Two bolt heads sit in the end of a robot's shoulder drum and need a round cover, 80 a year. The drum has a recess 68.4 mm across and 5 mm deep for it, with a 0.5 mm chamfer round its mouth and a slot at the rear, 7 x 2 mm, that lets a thin blade in from behind. The heads end just below the recess's floor. The cover should finish flush, show no screw, and come off and go back many times when an arm is serviced. The look calls for a red line round a white disc. It carries nothing but its own weight and the odd curious finger.

One bought part can both hold the cap and draw the red line: a red O-ring, 63 x 3 mm, round its rim. Between a groove floor of 63 mm and the 68.4 mm recess there are 2.7 mm for a 3 mm ring, a squeeze of 10%. That grips, yet a blade can lift it, and there are no snap hooks to break.

The cap is sintered in PA12 and painted white, 5 mm thick to finish flush. Its rim is 64.2 mm across, so about 2 mm of red shows all round. The groove is 3.3 mm wide and only 0.6 mm deep, enough to keep the ring on the cap when it is pulled out. The back is hollowed 3 mm deep and 55 mm across, which leaves a 2 mm face and a stiff rim behind the groove. A 0.5 mm chamfer on the rear edge helps the ring onto the cap. The recess's own chamfer, 69.4 mm across at the mouth, leads the ring in, which is 69 mm across before it is squeezed.

The part in build123d (millimetres):

```python
"""Shoulder cap."""

from build123d import *

DOWN = (0, 0, -1)
ON_BASE = (Align.CENTER, Align.CENTER, Align.MIN)
LEAD_IN = 0.5
SHOULDER_RING = (63, 3)
CAP_T = 5
CAP_LIP = (0.6, 0.8)


def seat(point, way):
    """A place whose z axis points the given way."""
    return Location(Plane(origin=point, z_dir=way))


def holes(places, d, depth=14.0, start=-1.0):
    """Round holes along the places' axes, from 'start' under each place down to 'depth'."""
    with Locations(*(place * Pos(0, 0, -depth) for place in places)):
        Cylinder(d / 2, depth - start, align=ON_BASE, mode=Mode.SUBTRACT)


def ring_depth(o_ring):
    """How far the middle of a cap's groove lies behind its face."""
    return CAP_LIP[1] + 0.55 * o_ring[1]


o_ring = SHOULDER_RING

root, rim = o_ring[0] / 2, o_ring[0] / 2 + CAP_LIP[0]
top, bottom = CAP_T - CAP_LIP[1], CAP_T + CAP_LIP[1] - 2 * ring_depth(o_ring)
with BuildPart() as cap:
    with BuildSketch(Plane.XZ) as outline:
        Polygon((0, 0), (rim, 0), (rim, bottom), (root, bottom), (root, top), (rim, top), (rim, CAP_T), (0, CAP_T), align=None)
        chamfer(outline.vertices().group_by(Axis.X)[-1].sort_by(Axis.Y)[0], LEAD_IN)
    revolve(axis=Axis.Z)
    holes([seat((0, 0, 0), DOWN)], o_ring[0] - 8, CAP_T - 2)

result = cap.part
```
